This member carries three drive blocks of a delta robot and hangs from a tubular neck. Take the centre line and the underside as datum. Block ends, 156 mm radially by 74 across, sit 140 mm out and 76 mm to the clockwise side, seen from above, of radial lines 120° apart. Each has M10 threads at ±60 and ±22 mm and two 10 mm dowels at ±40 mm, which must place the blocks accurately. The neck stands on top, with a 114.8 mm spigot 4 mm long, six M8 threads on a 130 mm circle, one of them on each radial line, and on that circle, 30° anticlockwise of a radial line, a sliding hole for a 6 mm dowel pressed into this member. Cables come down through its 105 mm bore. An arm swings up and down each radial line, with 409 N at 350 mm from an axis 140 mm out and 90 mm below. Below go an M5 earth lug and six M4 cable saddles; covers need four M5 threads above each block. Yearly need: 300.

The thickness is checked for bending by the arm. The inner M10 screws are 118 mm from the arm's axis, so with the arm 60° down the moment there is 409 N × (350 + 118) mm = 191 Nm. With both counterbores counted as open right through, 38 mm of the 74 mm tip is left; at 24 mm thick that gives 52 MPa, well below the 276 MPa yield of 6061-T6. The middle is 26 mm.

The outline is a star, routed from a plasma-cut blank, so that the arms pass between the tips.

This plate places the blocks, so its dowel holes are reamed only 0.03 mm over size. A 115 mm register, 4.5 mm deep, centres the neck, and the single 6 mm dowel sets its angle. The M8 heads sink 9 mm into the underside. The centre bore is 100 mm, for the cables.

The earth lug gets a 15 mm spot face, 0.5 mm deep, to be kept bare in anodising. Nine fine lines are milled along each tip.

The model, in CadQuery:

```python
"""Top plate."""

import math
import cadquery as cq

DRIVES = (0, 120, 240)
AXIS_R = 140                        # centre line to drive axis
ARM_GAP = 39                        # plane of the arm to the block's output face
BLOCK_W, BLOCK_H, BLOCK_T = 156, 180, 74
TOP_T = 26
WEB = 75                            # centre line to the straight edges between the tips
INSIDE_R, TIP_R = 7, 1
TIP_RELIEF, RELIEF_X, RELIEF_Y = 2, 70, -30
RUN_OUT = 2.5                       # the tips' chamfer stops so far short of each step
TIP_LINES, LINE_PITCH, LINE_L, LINE_W, LINE_DEPTH = 9, 7, 62, 1.5, 0.4  # fine milled lines along each tip
EDGE = 0.5
SCREW_X, SCREW_Y = 60, 22           # frame screws, from the middle of a block's end
FRAME_M = 10
DOWEL_D, DOWEL_X = 10, 40
COVER_M, COVER_THREAD = 5, 10       # for the robot's covers
TOP_BORE = 100
EARTH_M = 5
EARTH_THREAD = 12
EARTH_ANGLE = 150
EARTH_PAD, EARTH_PAD_DEPTH = 15, 0.5  # its spot face, masked in anodising
SADDLE_X, SADDLE_Y = 53, (-92, -40)  # under the top plate, beside each block: the motor's leads are tied to one, the harness to the other
SADDLE_M = 4
SADDLE_THREAD = 10
TIP_X = AXIS_R + BLOCK_W / 2
BLOCK_Y = -ARM_GAP - BLOCK_T / 2
SPIGOT_D = 115
SPIGOT_H = 4
NECK_M = 8
NECK_SCREW_PCD = 130
NECK_SCREWS = 6
NECK_PIN_D = 6
NECK_PIN_DEPTH = 9
NECK_PIN_ANGLE = 30
PITCH = {2.5: 0.45, 3: 0.5, 4: 0.7, 5: 0.8, 6: 1, 8: 1.25, 10: 1.5}
TAP_DRILL = {4: 3.3, 5: 4.2, 6: 5, 8: 6.8, 10: 8.5}
CLEARANCE = {2.5: 2.9, 3: 3.4, 4: 4.5, 5: 5.5, 6: 6.6, 8: 9, 10: 11}
COUNTERBORE = {4: (8, 4.5), 8: (15, 9), 10: (18, 10.5)}
REAM_STOCK, REAM_RUN_OUT = 0.2, 0.5
SNUG = -0.01
EASY = 0.03                         # reamed, for the sliding end


def polar(r, angle):
    return r * math.cos(math.radians(angle)), r * math.sin(math.radians(angle))


def turned(point, angle):
    x, y = point
    c, s = polar(1, angle)
    return x * c - y * s, x * s + y * c


def bolt_circle(pcd, count, start=0):
    return [polar(pcd / 2, start + k * 360 / count) for k in range(count)]


def four(x, y):
    return [(x, y), (-x, y), (-x, -y), (x, -y)]


def on_tips(points):
    """Places on a block's end, as they lie on all three tips of a star plate."""
    return [turned((AXIS_R + x, BLOCK_Y + y), angle) for angle in DRIVES for x, y in points]


FRAME_SCREWS = four(SCREW_X, SCREW_Y)
DOWELS = [(-DOWEL_X, 0), (DOWEL_X, 0)]
COVER_HOLES = four(DOWEL_X, SCREW_Y)
NECK_PIN = polar(NECK_SCREW_PCD / 2, NECK_PIN_ANGLE)
EARTH_POINT = polar(NECK_SCREW_PCD / 2, EARTH_ANGLE)
NECK_SCREW_HOLES = bolt_circle(NECK_SCREW_PCD, NECK_SCREWS)
SADDLE_HOLES = [turned((SADDLE_X, y), angle) for angle in DRIVES for y in SADDLE_Y]
LINE_ROWS = [BLOCK_Y + (k - TIP_LINES // 2) * LINE_PITCH for k in range(TIP_LINES)]


def star_corners():
    """The star plates' outline, anticlockwise, as (x, y, corner radius)."""
    back = ARM_GAP + BLOCK_T
    heel = (back * math.sin(math.radians(60)) - WEB) / math.cos(math.radians(60))
    tip = [((heel, -back), 0), ((TIP_X, -back), TIP_R), ((TIP_X, -ARM_GAP), TIP_R), ((WEB, -ARM_GAP), INSIDE_R)]
    return [(*turned(point, angle), r) for angle in DRIVES for point, r in tip]


def star(z, height):
    corners = star_corners()
    body = cq.Workplane("XY", origin=(0, 0, z)).polyline([c[:2] for c in corners]).close().extrude(height)
    for radius in (INSIDE_R, TIP_R):
        places = [cq.Vector(x, y, z + height / 2) for x, y, r in corners if r == radius]
        body = (
            body.edges("|Z")
            .filter(lambda edge: any((edge.Center() - place).Length < EDGE for place in places))
            .fillet(radius)
        )
    return body


def above(body, points, z):
    """Places on the body to drill downwards from z."""
    return body.copyWorkplane(cq.Workplane("XY", origin=(0, 0, z))).pushPoints(points)


def below(body, points, z=0):
    """Places on the body to drill upwards from z."""
    underside = cq.Plane(origin=(0, 0, z), xDir=(1, 0, 0), normal=(0, 0, -1))
    return body.copyWorkplane(cq.Workplane(underside)).pushPoints([(x, -y) for x, y in points])


def drill_depth(size, thread):
    return thread + 3 * PITCH[size]


def tapped(places, size, thread):
    """A blind tapped hole at each of the places."""
    return places.cboreHole(TAP_DRILL[size], size, thread, drill_depth(size, thread))


def counterbored(places, size):
    return places.cboreHole(CLEARANCE[size], *COUNTERBORE[size])


tip_t, floor = TOP_T - TIP_RELIEF, TOP_T - SPIGOT_H - EDGE

# the full star at the height of the tips, and the raised middle on top of it
plate = star(0, tip_t).faces("|Z").edges().chamfer(EDGE)
middle = star(tip_t - EDGE, TIP_RELIEF + EDGE).faces(">Z").edges().chamfer(EDGE)
relief = (
    cq.Workplane("XY", origin=(RELIEF_X, RELIEF_Y - BLOCK_H, tip_t))
    .box(BLOCK_H, BLOCK_H, TIP_RELIEF, centered=False)
    .edges("|Z")
    .fillet(INSIDE_R)
)
run_out = cq.Workplane("XY", origin=(RELIEF_X + RUN_OUT, RELIEF_Y - RUN_OUT - BLOCK_H, tip_t - EDGE)).box(
    BLOCK_H, BLOCK_H, EDGE, centered=False
)
for angle in DRIVES:
    middle = middle.cut(relief.rotate((0, 0, 0), (0, 0, 1), angle))
    middle = middle.cut(run_out.rotate((0, 0, 0), (0, 0, 1), angle))
plate = plate.union(middle)

# register of the neck
register = [(0, 0), (TOP_BORE + 2 * EDGE, 0), (TOP_BORE, EDGE), (TOP_BORE, floor), (SPIGOT_D, floor), (SPIGOT_D, TOP_T - EDGE),
            (SPIGOT_D + 2 * EDGE, TOP_T), (0, TOP_T)]  # (diameter, z)
plate = plate.cut(
    cq.Workplane("XZ").polyline([(d / 2, z) for d, z in register]).close().revolve(360, (0, 0, 0), (0, 1, 0))
)

plate = counterbored(above(plate, on_tips(FRAME_SCREWS), tip_t), FRAME_M)
plate = below(plate, on_tips(DOWELS)).cskHole(DOWEL_D + EASY, DOWEL_D + 2 * EDGE, 90, TOP_T)
plate = tapped(above(plate, on_tips(COVER_HOLES), tip_t), COVER_M, COVER_THREAD)
plate = counterbored(below(plate, NECK_SCREW_HOLES), NECK_M)

# blind dowel hole with its lead-in
plate = above(plate, [NECK_PIN], TOP_T).cboreHole(
    NECK_PIN_D - REAM_STOCK, NECK_PIN_D + SNUG, NECK_PIN_DEPTH, NECK_PIN_DEPTH + REAM_RUN_OUT
)
plate = above(plate, [NECK_PIN], TOP_T).cskHole(
    NECK_PIN_D - REAM_STOCK, NECK_PIN_D + 2 * EDGE, 90, NECK_PIN_DEPTH + REAM_RUN_OUT
)

plate = below(plate, [EARTH_POINT]).hole(EARTH_PAD, EARTH_PAD_DEPTH)
plate = tapped(below(plate, [EARTH_POINT], EARTH_PAD_DEPTH), EARTH_M, EARTH_THREAD)
plate = tapped(below(plate, SADDLE_HOLES), SADDLE_M, SADDLE_THREAD)

for angle in DRIVES:
    rows = [turned((AXIS_R, y), angle) for y in LINE_ROWS]
    plate = above(plate, rows, tip_t).slot2D(LINE_L + LINE_W, LINE_W, angle).cutBlind(-LINE_DEPTH)

result = plate
```
